Design the lift-off lid of a robot kit's carrying case, which also serves as the robot's display stand. The case's rim is 210 x 200 mm outside with 20 mm corner radii, and carries a tongue 4 mm high and 2.4 mm thick whose outer face is set in 2.6 mm; hands lift the lid at its two 200 mm wide ends, above the case's handles. The robot weighs 0.4 kg and stands diagonally on two 65 mm wheels, 158 mm over their outer faces, and a caster, with sensors hanging 14 mm above the surface and reaching out near the edge, and a light nudge must not roll it off; total height may be up to 40 mm, use is indoors, and 200 are needed a year.

The robot needs a floor with a raised edge. The lid is 19 mm high, with a recess 6 mm deep and a floor about 187 x 177 mm. A 65 mm wheel needs a push of 0.7 times its load to climb that edge, while the sensors at 14 mm still pass over it.

At each end the border rises another 5 mm to a grip 54 mm wide, with a 2 mm lip for the fingertips.

I print it in PLA, upright on its skirt. Underneath it is hollow, which leaves a 5 mm ceiling that needs supports. The rebate is 4 mm deep and clears the tongue by 0.5 mm all round. Above it the wall closes in at 45°, so that no flat ledge has to print in the air. There is no latch: the lid stays on by its weight and the tongue.

The model, in FreeCAD:

```python
"""Lid."""

import FreeCAD as App
import Part
from FreeCAD import Vector

CASE_L = 210
CASE_W = 200
CASE_R = 20
CASE_WALL = 5
TONGUE_T, TONGUE_H, LID_PLAY = 2.4, 4, 0.5  # the rim's tongue locates the lid
LID_H, LID_RECESS, LID_BORDER, LID_SLOPE, LID_BLEND = 19, 6, 9, 2.5, 4
GRIP_H, GRIP_TOP, GRIP_FOOT, GRIP_LIP = 5, 54, 124, 2
BAND_L, BAND_H, BAND_DEPTH = 172, 12, 0.5


def rounded_rectangle(length, width, radius, z=0):
    x, y = length / 2, width / 2
    cx, cy = x - radius, y - radius
    up = Vector(0, 0, 1)
    return Part.Wire([
        Part.makeLine(Vector(x, -cy, z), Vector(x, cy, z)),
        Part.makeCircle(radius, Vector(cx, cy, z), up, 0, 90),
        Part.makeLine(Vector(cx, y, z), Vector(-cx, y, z)),
        Part.makeCircle(radius, Vector(-cx, cy, z), up, 90, 180),
        Part.makeLine(Vector(-x, cy, z), Vector(-x, -cy, z)),
        Part.makeCircle(radius, Vector(-cx, -cy, z), up, 180, 270),
        Part.makeLine(Vector(-cx, -y, z), Vector(cx, -y, z)),
        Part.makeCircle(radius, Vector(cx, -cy, z), up, 270, 360),
    ])


def case_outline(inset=0, z=0):
    return rounded_rectangle(CASE_L - 2 * inset, CASE_W - 2 * inset, CASE_R - inset, z)


def prism(wire, height):
    return Part.Face(wire).extrude(Vector(0, 0, height))


floor, rebate = LID_H - LID_RECESS, CASE_WALL - TONGUE_T - LID_PLAY
lid = prism(case_outline(), LID_H)
lid = lid.makeChamfer(0.4, [e for e in lid.Edges if e.CenterOfMass.z < 0.01])

# The border rises to a finger grip at each end
top, edge = LID_H + GRIP_H, CASE_L / 2
grip = Part.Face(Part.makePolygon([
    Vector(-edge, -GRIP_FOOT / 2, LID_H),
    Vector(-edge, GRIP_FOOT / 2, LID_H),
    Vector(-edge, GRIP_TOP / 2, top),
    Vector(-edge, -GRIP_TOP / 2, top),
    Vector(-edge, -GRIP_FOOT / 2, LID_H),
])).extrude(Vector(CASE_L, 0, 0))
lip = Part.Face(Part.makePolygon([
    Vector(edge, -GRIP_TOP / 2, top - 2 * GRIP_LIP - 1),
    Vector(edge + GRIP_LIP, -GRIP_TOP / 2, top - GRIP_LIP - 1),
    Vector(edge + GRIP_LIP, -GRIP_TOP / 2, top),
    Vector(edge, -GRIP_TOP / 2, top),
    Vector(edge, -GRIP_TOP / 2, top - 2 * GRIP_LIP - 1),
])).extrude(Vector(0, GRIP_TOP, 0))
lid = lid.multiFuse([grip, lip, lip.mirror(Vector(0, 0, 0), Vector(1, 0, 0))]).removeSplitter()

foot_inset = LID_BORDER + LID_SLOPE
recess_foot = rounded_rectangle(CASE_L - 2 * foot_inset, CASE_W - 2 * foot_inset, 12, floor)
recess_top = rounded_rectangle(CASE_L - 2 * LID_BORDER, CASE_W - 2 * LID_BORDER, 12 + LID_SLOPE, LID_H)
slope = Part.makeLoft([recess_foot, recess_top], True, True)
slope = slope.makeFillet(LID_BLEND, [e for e in slope.Edges if e.CenterOfMass.z < floor + 0.1])
lid = lid.cut(slope)
lid = lid.cut(prism(recess_top, GRIP_H))

for y in (CASE_W / 2, -CASE_W / 2):
    lid = lid.cut(Part.makeBox(BAND_L, 2 * BAND_DEPTH, BAND_H, Vector(-BAND_L / 2, y - BAND_DEPTH, 0)))

# Hollow underneath, with a rebate for the case's tongue
lid = lid.cut(prism(case_outline(CASE_WALL), floor - CASE_WALL))
lid = lid.cut(prism(case_outline(rebate), TONGUE_H))
lid = lid.cut(Part.makeLoft([case_outline(rebate, TONGUE_H), case_outline(rebate + 3.2, TONGUE_H + 3.2)], True, True))

result = lid.removeSplitter()
Part.show(result)
```
